Behind the round drive board of a robot joint, two wire bundles of 5.4 mm need a firm tie just before their plugs, against tugs of 20 N. With the joint's axis as origin, both run along x and are tied at x = 20 mm, one at y = 0 and one at y = 26.75. Support comes from two M3 standoffs at (26.75, ±46.33). A cooling block fills x up to 21 between y = −51 and −36, and the joint's cap lies 6.1 mm behind the standoffs' ends, screw heads of 3 mm included. The space is closed and dry; 1,500 pieces a year.

I need a beam between two posts 93 mm apart, flat enough to fit under the cap. A 2.5 mm sheet of 6061 with 3 mm screw heads takes 5.5 of the 6.1 mm, so the bridge is simply laser cut.

The bar is 8 mm wide and centred at x = 28. That keeps it 3 mm from the cooling block, and the foot beside the block 1.25 mm. A 20 N tug in mid-span gives 20 × 93 / 4 / 8.3 mm³ = 56 MPa, which is low for 6061-T6.

At y = 0 and y = 26.75 a tongue 2.5 mm wide reaches from the bar past the tie's place at x = 20. Each ends in a head 4 mm wide, so the tie can't slip off. Short arms 9 mm wide lead to the 3.4 mm screw holes.

The part in build123d (millimetres):

```python
"""Large wire bridge. Spans two standoffs behind the board; both bus harnesses are tied to it."""

from math import cos, radians, sin
from build123d import *

PILOT = 3  # height of a centring spigot
CLEAR = {2.5: 2.9, 3: 3.4, 4: 4.5, 5: 5.5, 6: 6.6, 8: 9}
BOARD = 1.6
BEARING_WIDTH = 7  # 6806 and 6807
SHIM = 0.8  # on the wire tube's end; picked from 0.1 to 1.5 in steps of 0.05, it sets the output encoder's gap to 0.5 within 0.05
HUB_WALL = 0.8  # flange, web and lip of the encoder hubs
WASHER_HEIGHT = 1.2  # wave washer as fitted
SET_M = 2
POST_M = 3
BRIDGE_T, BRIDGE_OFFSET = 2.5, 4  # sheet of what the harnesses are tied to; from a tie to the wire bridge's bar
POST_ANGLES = (60, 300, 180)
BUS_ANGLE = 30


class JointSize:
    """Sizes of a joint. Its axis is z, with the output toward +z; the neck points along +x at z = 0."""

    def __init__(self, name):
        self.name = name

        def size(large, small):
            return large if name == "Large" else small

        # Housing and cap
        self.shell_d = size(145, 97)
        self.neck_d = self.shell_d - 1
        self.front = size(90, 68)  # to the face that the output carries
        self.back = -size(74, 53)
        self.neck = size(78, 57)
        self.blend, self.flank_blend = size((5, 45), (8, 35))  # radius between barrel and neck: in the crotch, on the flanks
        self.cap_t = size(6, 5)
        self.cap_round = size(4, 3)
        self.cap_dish_d = size(122, 80)
        self.cap_dish = 1.5
        self.cap_m, self.cap_screw, self.cap_screw_r = size((3, 8, 67.5), (2.5, 8, 44.5))
        self.mark_d, self.mark_angles = size((4, [180]), (3, [0, 180]))
        self.bore_d = size(136, 90)
        self.skirt_d = size(139, 91)
        self.ledge_t = size(10, 6)
        self.lug_r = size(4, 3)
        self.neck_t = size(12, 10)
        self.neck_roof = size(40, 37)
        self.seal_d, self.seal_t = self.skirt_d + 3, 2.5

        # Output flange and wire tube
        self.pilot_d = size(112, 72)
        self.bolt_r, self.bolts, self.bolt_m = size((62.5, 12, 5), (41, 8, 3))
        self.link_screw, self.bolt_thread = size((20, 12), (12, 7))
        self.neck_clock = size(0, 9.5)  # brings the neck's screws under the gear's notches
        self.dowel_d, self.dowel_length, self.lap_dowel_length = size((4, 10, 8), (3, 8, 6))
        self.flange_t = size(12, 6)
        self.flange_recess, self.flange_land_d = size((4, 96), (1.5, 56))
        self.tube_d, self.tube_bore, self.tube_seat = size((22, 18, 20), (18, 13, 15))
        self.tube_socket = size(8.5, 5.5)
        self.tube_bearing_d = size(27, 21)

        # Strain wave gear unit, size 32 or 20
        self.gear_size, self.gear_torque = size((32, 178), (20, 52))
        self.gear_grams = size((1400, 700, 760, 90, 350), (400, 220, 190, 35, 105))  # outer ring, circular spline, output ring, flexspline, wave generator
        self.gear_screw, self.seat_dowel = size((20, 10), (12, 8))
        self.gear_d = size(115, 74)
        self.gear_flange_d, self.gear_flange_t = size((138, 11), (90, 8))
        self.gear_screw_start = size(0, 22.5)
        self.gear_notch = size(10, 26.6)  # degrees
        self.gear_dowel_angle = self.gear_screw_start + 186
        self.output_d = size(96, 56)  # pitch circle of the crossed rollers
        self.motor_pilot_d = size(90, 56)
        self.output_r, self.output_m, self.output_screw = size((36, 6, 16), (22, 4, 10))
        self.output_t = size(19, 11.5)
        self.roller = size(5.6, 2.8)
        self.spline_d, self.spline_t = size((81, 20), (51, 12))
        self.wave_t = size(13, 9)
        self.oring_bore, self.oring_cord = size((40, 2), (26, 1.5))
        self.gear_face = self.front - self.flange_t + self.flange_recess
        self.seat = self.gear_face - size(25, 19)
        self.gear_back = self.gear_face - size(53, 35)
        self.gear_flange, self.teeth_back = self.seat, self.gear_back  # where the threaded flange and the teeth begin
        self.motor_flange_t = 0

        # Motor
        self.can_d = self.gear_d - 0.5
        self.post_r = size(53.5, 33.5)
        self.stator_d, self.stator_bore, self.stack = size((100, 75, 20), (60, 44, 13))
        self.longer = 0  # more stack, toward the gear
        self.winding = size(5.5, 4)
        self.slots, self.poles = size((24, 28), (18, 20))
        self.rotor_bore = size(56, 35)
        self.lead_slot = size(12, 8)
        self.shaft_d, self.bearing_d = size((35, 47), (30, 42))
        self.shaft_bore = size(25, 19.5)
        self.drive_d, self.drive_af, self.tail_d = self.shaft_d - 1, self.shaft_d - 3, self.shaft_d - 4
        self.motor_m, self.tie_screw, self.brake_screw = size((4, 60, 25), (3, 45, 20))
        self.can_floor = self.gear_back - PILOT - 1.5 - BEARING_WIDTH
        self.front_bearing = self.can_floor - WASHER_HEIGHT
        self.stack_front = self.can_floor - 1 - self.winding
        self.stack_back = self.stack_front - self.stack
        self.plate_front = self.stack_back - self.winding - 1
        self.can_back = self.plate_front - size(2.5, 2)
        self.plate_back = self.can_back - size(6, 4)
        self.rear_bearing = self.plate_back + 1

        # Brake, encoders and board
        self.brake_d, self.brake_length, self.brake_screw_r = size((96, 18, 43), (60, 14, 26.5))
        self.brake_bore = self.bearing_d - 4
        self.brake_leaf = size(2, 1.5)
        self.brake_watts = size(10, 6)
        self.long_post, self.short_post = size((27, 8), (22, 6))
        self.reader = self.plate_back - self.long_post
        self.ring_seat = self.reader + 3
        self.shaft_end = self.ring_seat + 2.5
        self.tail_length = 6
        self.tube_bearing = self.shaft_end + 3
        self.tube_end = self.ring_seat - 2.5 - SET_M
        self.shim_seat = self.tube_end - SHIM
        self.shim_bore, self.shim_d = self.tube_bore + 0.1, self.tube_seat - 0.1
        self.hub_end = self.shim_seat - HUB_WALL
        self.motor_ring_d, self.motor_ring_bore = size((56, 42), (46, 34))
        self.output_ring_d, self.output_ring_bore = size((37, 26), (29, 20))
        self.board_front = self.reader - BOARD - self.short_post
        self.board_back = self.board_front - BOARD
        self.board_d, self.board_hole = size((126, 26), (82, 20))
        self.bridge = self.board_back - self.short_post
        self.tie_x, self.bridge_width = size((20, 8), (10.5, 4.5))
        self.bush_bore, self.bush_length, self.bush_flange_d, self.bush_flange_t = size((16, 7, 24, 1), (12, 5, 17, 0.5))
        self.lane = self.post_r * sin(radians(BUS_ANGLE))
        self.tube_mouth, self.neck_mouth, self.motor_mouth = size((42, 0, -5), (26, -4, -2.5))  # x of the board's sockets
        self.lead_lengths = size((92, 23.5, 40, 70), (65, 21.5, 35, 55))  # motor, encoder, brake, thermistor
        self.motor_amps = size(15, 5)
        self.motor_torque, self.motor_rpm = size(2.5, 0.65), 3000


LARGE = JointSize("Large")


def polar(r, angle):
    return r * cos(radians(angle)), r * sin(radians(angle))


def around(r, angles):
    return [polar(r, angle) for angle in angles]


j = LARGE

foot = Vector(*polar(j.post_r, POST_ANGLES[0]))
knee = Vector(j.tie_x + BRIDGE_OFFSET + j.bridge_width / 2, foot.Y - 4)
with BuildPart() as bridge:
    with BuildSketch():
        with Locations((knee.X, 0)):
            SlotCenterToCenter(2 * knee.Y, j.bridge_width, rotation=90)
        arm = SlotCenterPoint((foot + knee) / 2, foot, 9)
        mirror(arm, Plane.XZ)
        with Locations((j.tie_x - 2.5, 0), (j.tie_x - 2.5, j.lane)):  # a headed tongue for each tie
            Rectangle(BRIDGE_OFFSET + 4, 2.5, align=(Align.MIN, Align.CENTER))
            SlotOverall(4, 2, rotation=90)
        with Locations(*around(j.post_r, POST_ANGLES[:2])):
            Circle(CLEAR[POST_M] / 2, mode=Mode.SUBTRACT)
    extrude(amount=BRIDGE_T)

result = bridge.part
```
